- Job: keep a curtain of short chains evenly spaced across the open end of a mower deck, so that no gap lets a stone out.
- Datum: the deck's underside and its centre line.
- Twenty-five chains hang at 20 mm pitch from a 6 mm rod, 14 mm below the deck.
- Links are of 4 mm wire. The top link stands upright, along the direction of travel. It reaches 8 mm either side of the rod's axis and up to 7 mm below the deck.
- The chains must swing freely fore and aft.
- Room across: 518 mm between the deck's skirts.
- Four lugs support the rod, 50 and 150 mm either side of the centre line.
- Load: sideways drag of grass on the chains, and blows from stones.
- Wet clippings. 1,000 a year.

The chains would slide together along their rod on a side slope. A flat comb stops that with a single piece, where 24 loose spacers would have to be threaded on between the chains.

It is a 500 × 22 strip of 3 mm S235, welded on edge under the deck, from 5 to 8 mm inside the rod's axis, toward the blades. The top link reaches just that far in, so its inner side stands in a slot. Each slot is 6 wide, which gives the 4 mm wire 1 mm on each side, and is open below, so the chain can still swing.

The slots are 16 deep and end 6 mm below the deck, 1 mm above the link. The 6 mm left above them is an unbroken back for the weld.

The teeth are 14 wide. The lugs at 50 and 150 mm fall in the middle of a tooth and can be welded to it. Laser cutting makes the outline and all 25 slots in one pass, and nothing is folded.

The part in CadQuery (millimetres):

```python
"""Chain comb. Hangs under the deck, and keeps the chains at their pitch.

Drawn flat: x runs across the deck from its centre line, y up from the deck's underside, and z through the comb's thickness.
"""

import cadquery as cq

DECK_T = 3
CHAINS = 25
CHAIN_PITCH = 20
CHAIN_WIRE = 4
CHAIN_Y = [(k - (CHAINS - 1) / 2) * CHAIN_PITCH for k in range(CHAINS)]
COMB_H = 22

slots = (
    cq.Workplane("XY")
    .pushPoints([(y, -COMB_H) for y in CHAIN_Y])
    .rect(CHAIN_WIRE + 2, 2 * 16)
    .extrude(DECK_T / 2, both=True)
)

comb = (
    cq.Workplane("XY")
    .center(0, -COMB_H / 2)
    .rect(CHAINS * CHAIN_PITCH, COMB_H)
    .extrude(DECK_T / 2, both=True)
    .cut(slots)
)

result = comb
```
